- Centres a sliding ball nut in the barrel of a small electric cylinder.
- Datum: the nut's front shoulder. Behind it the nut is 9.99 mm in diameter for 10 mm; its last 2.5 mm has spanner flats to keep free.
- Ahead of the shoulder a piston's tail, 9.2 in diameter, is followed at 1.1 mm by a face that can hold the ring.
- Barrel: anodised aluminium, 12 mm bore, with a 2.5 mm wide channel at each side. Lightly greased.
- 800 needed a year.
- Motion: 40 mm stroke at up to 20 mm/s, 2 million times out and back.
- Side force is normally slight; 77 N if a 3 kg load is left unguided at full stroke.
- The motor can warm the barrel from 20 to about 70 °C. The ring must not jam.

Warmth decides the shape. Acetal slides well on anodised aluminium, but grows faster: over 50 K, a closed ring of 11.94 mm would gain 11.94 × 87e-6 × 50 = 0.05 mm on the bore, nearly all of its 0.06 mm play. A slit 1.2 mm wide lets the ring close instead. Then only the two walls count, about 1.9 mm of plastic, which grow by 0.01 mm.

The slit faces one of the side channels, where the ring has least to bear on.

The sleeve reaches 7 mm back along the nut, short of the spanner flats. A lip 1 mm thick, with a 9.25 mm bore, lies on the nut's shoulder, and the piston's face traps it without glue. The unguided 77 N spreads over roughly 12 × 7 mm, under 1 MPa.

It is bored, turned and parted from rod in one chucking, so inside and outside are concentric, then slit on the mill.

The model, in CadQuery:

```python
"""Guide ring. z = 0 lies on the ball nut's shoulder."""

import cadquery as cq

EDGE = 0.2  # edge break
LEAD_IN = 0.3  # chamfer of the front outer edge, which leads into the barrel
BORE = 12
GUIDE_L = 7
GUIDE_PLAY = 0.06
GUIDE_LIP = 1
GUIDE_LIP_D = 9.25
GUIDE_SLIT = 1.2  # takes up the acetal's growth when the motor warms the barrel
NUT_D = 10


def half_section(points):
    """Sketch of a turned outline, from (diameter, z) points."""
    return cq.Workplane("XZ").polyline([(d / 2, z) for d, z in points]).close()


outside = BORE - GUIDE_PLAY
outline = [(NUT_D + 2 * EDGE, -GUIDE_L), (outside - 2 * EDGE, -GUIDE_L), (outside, EDGE - GUIDE_L), (outside, GUIDE_LIP - LEAD_IN),
           (outside - 2 * LEAD_IN, GUIDE_LIP), (GUIDE_LIP_D, GUIDE_LIP), (GUIDE_LIP_D, 0), (NUT_D, 0), (NUT_D, EDGE - GUIDE_L)]
ring = half_section(outline).revolve(360, (0, 0, 0), (0, 1, 0))
slit = cq.Workplane("XY", origin=(0, 0, -GUIDE_L)).box(
    BORE, GUIDE_SLIT, GUIDE_L + GUIDE_LIP, centered=(False, True, False)
)

result = ring.cut(slit)
```
